Background: eight small lamps sit inside the end of a robot arm. This part spreads their light into a visible band, and is part of the arm's IP54 outside.

Requirements:
- It is clamped in a 4.5 mm gap between the tool flange below and the arm's body above. It is glued to the flange all round, and the glue seals that joint.
- The flange's wall inside it is 77.7 mm across. It is solid aluminium, with a window 12 mm wide for each lamp. The body's outside is 85 mm, which it may not exceed.
- An O-ring in the body presses on its upper face. The groove runs from 79.5 to 82.5 mm diameter, and that face must be smooth and unbroken.
- Over 15 mm each side of one radius, a camera housing hides the outside.
- People's hands touch it; tools may knock it.
- 1,000 a year.

The ring must pass light, hide the separate lamps and survive knocks. Diffusing polycarbonate passes light and survives knocks, and moulding gives a smooth sealing face.

The ring alone can't hide separate lamps. About 18 mm of solid wall lies between two windows, and a ring 3 mm thick can't spread light so far sideways: the band would show eight bright patches. The flange's designer is therefore asked to replace the lamps by a dotless LED strip, 3 mm wide and at most 1.5 mm thick, in a groove round the flange's wall. The groove is 3.2 mm wide and 1.6 mm deep, and starts 0.4 mm above the ring's lower face, which leaves a lip of 0.9 mm over it. The strip's ends meet behind the camera housing, which hides the gap between them, and its leads go in through the window there. The ring's bore clears the strip by 0.25 mm. The strip goes in before the ring is glued on, so a dead strip costs the ring as well. The model below holds only the ring.

It is 4.5 mm high, to fill the gap, with a 78 mm bore that clears the flange's wall by 0.15 mm. The outside grows from 84.2 mm at the flange to 84.8 mm at the body, and the bore from 78 to 78.2 mm, which is draft for the mould. The wall is a little over 3 mm.

The gate would leave a mark on the seal or the visible band. It therefore enters from the side, on a flat up to 0.7 mm deep and about 15 mm wide, turned toward the camera housing. At the upper face the flat stops 0.45 mm outside the O-ring's groove, so the seal runs on unbroken plastic.

The part in CadQuery (millimetres):

```python
"""Light ring. Z points from the flange to the body, and Z = 0 is 39.5 mm above the ring's upper face. X points to the camera housing."""

import cadquery as cq

SMALL_R = 42.5  # outside radius at the seams
MODULE_END = -39.5
LIGHT_END = -44
LIGHT_BORE = 39
GATE_FLAT = 0.8  # the gate's flat lies so far inside the body's outside, behind the camera housing and clear of the seal
SADDLE_WIDTH = 38


def half_section(points):
    """A closed outline of (radius, height), to revolve about Z."""
    return cq.Workplane("XZ").polyline(points).close()


flat = SMALL_R - GATE_FLAT
ring = half_section(
    [(LIGHT_BORE, LIGHT_END), (SMALL_R - 0.4, LIGHT_END), (SMALL_R - 0.1, MODULE_END), (LIGHT_BORE + 0.1, MODULE_END)]
).revolve(360, (0, 0, 0), (0, 1, 0))
gate = half_section(
    [(flat - 0.1, LIGHT_END), (flat, MODULE_END), (SMALL_R, MODULE_END), (SMALL_R, LIGHT_END)]
).extrude(SADDLE_WIDTH / 2, both=True)

result = ring.cut(gate)
```
